This is the frame of a small gearmotor: motor below, gears above. 20,000 a year, indoors.

Datum: output axis x = y = 0, z up from the unit's base. Covers meet it at z 4 and 22.5, the upper one with 1 mm walls; the panel opening is 41 x 20.5 mm, centred on y -10.

- Motor: 15.5 mm across, axis y -21, front face z 21.1, boss 4.5 x 1 mm, M1.6 screws at x ±5.5. Its pinion, 3.84 mm across, reaches z 24.5 and meets a 16.9 mm wheel (axis y -11.25, z 22.8 to 24.4).
- Output bearing: 8 x 3 mm, z 19.2 to 22.2, 51 N.
- Gear pins: 2 mm at y -11.25, foot z 18.8, 45 N; 1.5 mm at y -20.55, foot z 25.8, 9 N. The second pin's gear rests at z 27.4 and has an 8 mm hollow below that.
- Four 2 mm screws pass at x ±7.8, y 8.05 and -28.05.
- Lead window: 4.4 mm wide, z 4 to 5, +y end.

The second pin stands almost over the motor pinion, so something must bridge the pinion and still fit in the gear's 8 mm hollow. I put a 7.4 mm tower on the deck. Its window, open toward the wheel, ends at z 24.9, which leaves 0.4 mm over the pinion and 0.9 mm under the pin's seat.

PA6-GF30, injection moulded, is stiff enough to hold the gear centres. The mould pulls straight: the window's core rises through an opening in the deck.

The deck is 1.4 mm thick. The walls are 1 mm at the lower edge and thicken upward with 0.5° of draft on each face. The bearing seat is 7.97 mm for a light press, and the pin seats are 0.01 mm tight; all are used as moulded. A 4.53 mm pilot centres the motor.

Lips 1 mm high on the deck locate the upper cover. The screw holes are cored from both ends.

The part in build123d (millimetres):

```python
"""Middle case."""

from math import radians, tan
from typing import NamedTuple
from build123d import *

case_w, case_l, corner_r = 20, 40.5, 1.5
case_y = -10  # middle of the case
seam_z, deck_z = 4, 22.5  # lower and upper seam
cover_draft, case_draft, lip_draft = 1, 0.5, 3
cover_wall = 1
case_wall, deck_t = 1, 1.4  # the wall at its thin, lower edge
lip_t, lip_h, lip_play = 0.9, 1, 0.1  # locating lips
side_lip_l, side_lip_y, end_lip_l = 8, 10, 10  # on the deck
room_r, root_r, web_t = 0.7, 0.35, 0.8  # inside corners and ribs
partition_z, partition_t = 9, 1.1  # between motor pocket and empty bay
ear_z = 27.5
deck_inset, foot_inset = ((ear_z - z) * tan(radians(case_draft)) for z in (deck_z, seam_z))
foot_w, foot_l = case_w - 2 * foot_inset, case_l - 2 * foot_inset
end_y = case_y + foot_l / 2  # outer face of the cable end at the lower seam
screw_inset = 2.2
post_r = 2
screw_clear_d = 2.2
screw_x, screw_y = case_w / 2 - screw_inset, case_l / 2 - screw_inset
corners = [(1, 1), (-1, -1), (-1, 1), (1, -1)]
screw_places = [(i * screw_x, case_y + j * screw_y) for i, j in corners]


class Teeth(NamedTuple):
    """Involute spur teeth; backlash is what the tooth is thinned by on its pitch circle."""

    module: float
    count: int
    shift: float
    backlash: float
    pressure_angle: float = 20

    @property
    def pitch_d(self):
        return self.module * self.count

    @property
    def tip_d(self):
        return self.module * (self.count + 2 + 2 * self.shift)

    @property
    def root_d(self):
        return self.module * (self.count - 2.5 + 2 * self.shift)


motor_pinion, first_wheel = Teeth(0.3, 10, 0.4, 0.01), Teeth(0.3, 55, -0.4, 0.07)
first_pinion = second_pinion = Teeth(0.3, 12, 0.3, 0.01)  # tips 0.4 modules wide, for their hard case
second_wheel = third_wheel = Teeth(0.3, 50, -0.3, 0.07)
third_pinion, output_wheel = Teeth(0.5, 12, 0.3, 0.02), Teeth(0.5, 33, -0.3, 0.06)
middle_y = -(third_pinion.pitch_d + output_wheel.pitch_d) / 2
far_y = middle_y - (first_pinion.pitch_d + second_wheel.pitch_d) / 2
motor_y = middle_y - (motor_pinion.pitch_d + first_wheel.pitch_d) / 2
middle_pin_d, middle_pin_l, far_pin_d, far_pin_l = 2, 18, 1.5, 11
pin_top_z, pin_press, pin_lead, pin_boss_wall = 36.8, 0.01, 0.2, 1
middle_pin_z, far_pin_z = pin_top_z - middle_pin_l, pin_top_z - far_pin_l
tower_d, tower_z, window_z, window_offset = 7.4, 27.4, 24.9, 0.6  # the tower bridges the motor pinion and carries the far pin
deck_seats = [(middle_y, middle_pin_d, deck_z, middle_pin_z), (far_y, far_pin_d, tower_z, far_pin_z)]  # y, pin, mouth, floor


class Bearing(NamedTuple):
    """A shielded miniature ball bearing."""

    bore: float
    outer_d: float
    inner_ring_d: float
    shield_d: float


lower_bearing = Bearing(4, 8, 5.2, 7)
bearing_w = 3
bearing_boss_wall, bearing_lead, seat_press, bearing_relief = 1.2, 0.3, 0.03, 0.15
lower_bearing_z = deck_z - bearing_lead - bearing_w
motor_z = deck_z - deck_t
motor_boss_d = 4.5
motor_boss_h = 1
motor_screw_x = 5.5
motor_screw_clear_d = 1.8
motor_pilot_d = motor_boss_d + 0.03
notch_w = 4.4
notch_h = 3
grommet_z = 3.5  # across the lower seam, low enough to hook through the opening of a 3 mm panel
UP = (Align.CENTER, Align.CENTER, Align.MIN)
DOWN = (Align.CENTER, Align.CENTER, Align.MAX)


def level(z, y=case_y):
    """A horizontal sketch plane, centred on the case unless y is given."""
    return Plane(origin=(0, y, z))


def lean(height, angle=cover_draft):
    return height * tan(radians(angle))


def turned(points):
    """The half section of a round piece, from (diameter, z) points."""
    with BuildSketch(Plane.XZ) as section:
        with BuildLine():
            Polyline([(d / 2, z) for d, z in points], close=True)
        make_face()
    return section.sketch


def sides(part):
    return [f for f in part.faces() if abs(f.normal_at().Z) < 0.01]


def circles(part, diameter, z):
    return [e for e in part.edges().filter_by(GeomType.CIRCLE) if abs(2 * e.radius - diameter) < 0.01 and abs(e.arc_center.Z - z) < 0.01]


def drafted(plan, height, angle, end_r=0):
    """A horizontal sketch extruded up or down, its sides leaning in by angle, its far edge rounded by end_r."""
    neutral = Plane(origin=plan.faces()[0].center(), z_dir=(0, 0, height))
    with BuildPart() as prism:
        extrude(plan, amount=abs(height), dir=neutral.z_dir)
        draft(sides(prism), neutral, angle)
        if end_r:
            fillet(prism.faces().sort_by(Axis(neutral.origin, neutral.z_dir))[-1].edges(), end_r)
    return prism.part


def room_plan(width, length, radius, z):
    """The inside of a case moulding, with a post round each corner screw."""
    with BuildSketch(level(z)) as plan:
        Rectangle(width, length)
        with GridLocations(2 * (screw_x + radius), 2 * (screw_y + radius), 2, 2):
            RectangleRounded(4 * radius, 4 * radius, radius, mode=Mode.SUBTRACT)
        fillet([v for v in plan.vertices() if abs(v.X) > width / 2 - 0.01 or abs(v.Y) > length / 2 - 0.01], room_r)
    return plan.sketch


def window_core():
    """The tower's window, with the opening in the deck through which the mould's core forms it; the core shuts on flat faces."""
    with BuildSketch(level(motor_z, far_y)) as plan:
        RegularPolygon(tower_d / 2 + 0.3, 8, major_radius=False, rotation=22.5)
        with Locations((0, window_offset)):
            Rectangle(2 * tower_d, tower_d, align=(Align.CENTER, Align.MIN), mode=Mode.INTERSECT)
    return drafted(plan.sketch, window_z - motor_z, cover_draft)


def grommet_notch(edge_z):
    """One moulding's share of the grommet's window, from the lower seam up or down to edge_z."""
    with BuildSketch(level(seam_z, end_y)) as plan:
        Rectangle(notch_w, 4 * case_wall)
    return drafted(plan.sketch, edge_z - seam_z, cover_draft)


seat_d, shield_d, pilot_r = lower_bearing.outer_d - seat_press, lower_bearing.shield_d, motor_pilot_d / 2
bearing_boss_d, pin_boss_r = seat_d + 2 * bearing_boss_wall, middle_pin_d / 2 + web_t
with BuildPart() as case:
    with BuildSketch(level(deck_z)):
        RectangleRounded(case_w - 2 * deck_inset, case_l - 2 * deck_inset, corner_r - deck_inset)
    extrude(amount=seam_z - deck_z)
    draft(sides(case), level(deck_z), -case_draft)
    add(drafted(room_plan(foot_w - 2 * case_wall, foot_l - 2 * case_wall, post_r, seam_z), motor_z - seam_z, case_draft, root_r), mode=Mode.SUBTRACT)
    with BuildSketch(level(motor_z, middle_y), mode=Mode.PRIVATE) as partition:
        Rectangle(foot_w - case_wall, partition_t)
    add(drafted(partition.sketch, partition_z - motor_z, case_draft))

    # Under the deck: the bosses of the middle pin and of the bearing
    with Locations(level(motor_z, middle_y)):
        pin_boss_h = motor_z - middle_pin_z + pin_boss_wall
        Cone(pin_boss_r, pin_boss_r + lean(pin_boss_h, case_draft), pin_boss_h, align=DOWN)
    with Locations(level(motor_z, 0)):
        Cylinder(bearing_boss_d / 2, motor_z - lower_bearing_z + case_wall, align=DOWN)
    fillet(circles(case, bearing_boss_d, motor_z), root_r)
    revolve(turned([
        (0, deck_z), (seat_d + 2 * bearing_lead, deck_z), (seat_d, deck_z - bearing_lead), (seat_d, lower_bearing_z),
        (shield_d, lower_bearing_z), (shield_d, lower_bearing_z - bearing_relief), (lower_bearing.bore, lower_bearing_z - bearing_relief),
        (lower_bearing.bore, lower_bearing_z - case_wall), (0, lower_bearing_z - case_wall),
    ]), Axis.Z, mode=Mode.SUBTRACT)

    # Tower over the motor pinion, open toward the first wheel, and the motor's pilot under it
    with Locations(level(deck_z, far_y)):
        Cone(tower_d / 2, tower_d / 2 - lean(tower_z - deck_z), tower_z - deck_z, align=UP)
    fillet(circles(case, tower_d, deck_z), root_r / 2)
    with Locations(level(motor_z, motor_y)):
        Cylinder(pilot_r, motor_boss_h, align=UP, mode=Mode.SUBTRACT)
        Cone(pilot_r + bearing_lead, pilot_r, bearing_lead, align=UP, mode=Mode.SUBTRACT)
    with Locations(level(motor_z + motor_boss_h, motor_y)):
        pinion_room_h = window_z - motor_z - motor_boss_h
        Cone(pilot_r, pilot_r - lean(pinion_room_h), pinion_room_h, align=UP, mode=Mode.SUBTRACT)
    add(window_core(), mode=Mode.SUBTRACT)
    with Locations(level(deck_z, motor_y)):
        with GridLocations(2 * motor_screw_x, 0, 2, 1):
            Hole(motor_screw_clear_d / 2, deck_t)

    # Pin seats
    for y, pin_d, mouth_z, floor_z in deck_seats:
        with Locations(level(mouth_z, y)):
            CounterSinkHole((pin_d - pin_press) / 2, pin_d / 2 + pin_lead, mouth_z - floor_z, 90)

    # Lips that locate the top cover; the first wheel runs between those at the sides
    inset = cover_wall + lip_play + lip_t / 2
    with BuildSketch(level(deck_z), mode=Mode.PRIVATE) as lips:
        with GridLocations(case_w - 2 * inset, 2 * side_lip_y, 2, 2):
            Rectangle(lip_t, side_lip_l)
        with GridLocations(0, case_l - 2 * inset, 1, 2):
            Rectangle(end_lip_l, lip_t)
    add([drafted(lip, lip_h, lip_draft) for lip in lips.sketch.faces()])

    # Screw holes, cored from both ends, and the grommet's notch
    half, waist_r = (deck_z - seam_z) / 2, screw_clear_d / 2
    with Locations(*[(x, y, seam_z + half) for x, y in screw_places]):
        Cone(waist_r, waist_r + lean(half, case_draft), half, align=UP, mode=Mode.SUBTRACT)
        Cone(waist_r + lean(half, case_draft), waist_r, half, align=DOWN, mode=Mode.SUBTRACT)
    add(grommet_notch(grommet_z + notch_h / 2), mode=Mode.SUBTRACT)

result = case.part
```
